The grease nipple on a cylinder's rod eye sits at an opening in the top of a grapple's tine, where falling scrap can shear it off. Design its protection.

- Seat: a flat on the eye, 26 mm wide and 64 mm long, with the nipple in its middle.
- The nipple and its plastic cap stand 13 mm above the flat. The cap is 11 mm across and has a strap by which it is pulled off; the strap can be bent upward.
- A grease gun's mouthpiece, 16 mm across, must go on straight.
- Its top may be at most 17 mm above the flat, as the tine's cover lies close above.
- It has to stay on for the life of the cylinder.
- Four a grapple, 600 a year.

A plain ring round the nipple stops scrap from every side and leaves the top free for the grease gun, so it needs no lid that could be lost.

The mouthpiece sets the bore: 24 mm leaves 4 mm all round it. The height is 15 mm, 2 mm above the cap and 2 mm below the limit, so a flat piece of scrap lands on the ring and not on the cap. The strap, bent up, stays within reach of a finger.

With a 3 mm wall the outside is 30 mm. That is 2 mm more than the flat on each side, and the weld fills in under the overhang. The ring is turned from S355 tube, which saves drilling out a bar, and its upper outside edge is broken by 0.5 mm.

The model, in OpenSCAD:

```openscad
// Nipple guard.

$fn = 96;

LEAD = 1;
GUARD_D = 30;
GUARD_BORE = 24;
GUARD_TOP = 42;
EYE_FLAT = 27;

// Round piece from its half section (diameter, z).
module lathe(points) {
    rotate_extrude()
        polygon([for (p = points) [p[0] / 2, p[1]]]);
}

module guard() {
    height = GUARD_TOP - EYE_FLAT;
    lathe([
        [GUARD_D, 0],
        [GUARD_D, height - LEAD / 2],
        [GUARD_D - LEAD, height],
        [GUARD_BORE, height],
        [GUARD_BORE, 0]
    ]);
}

guard();
```
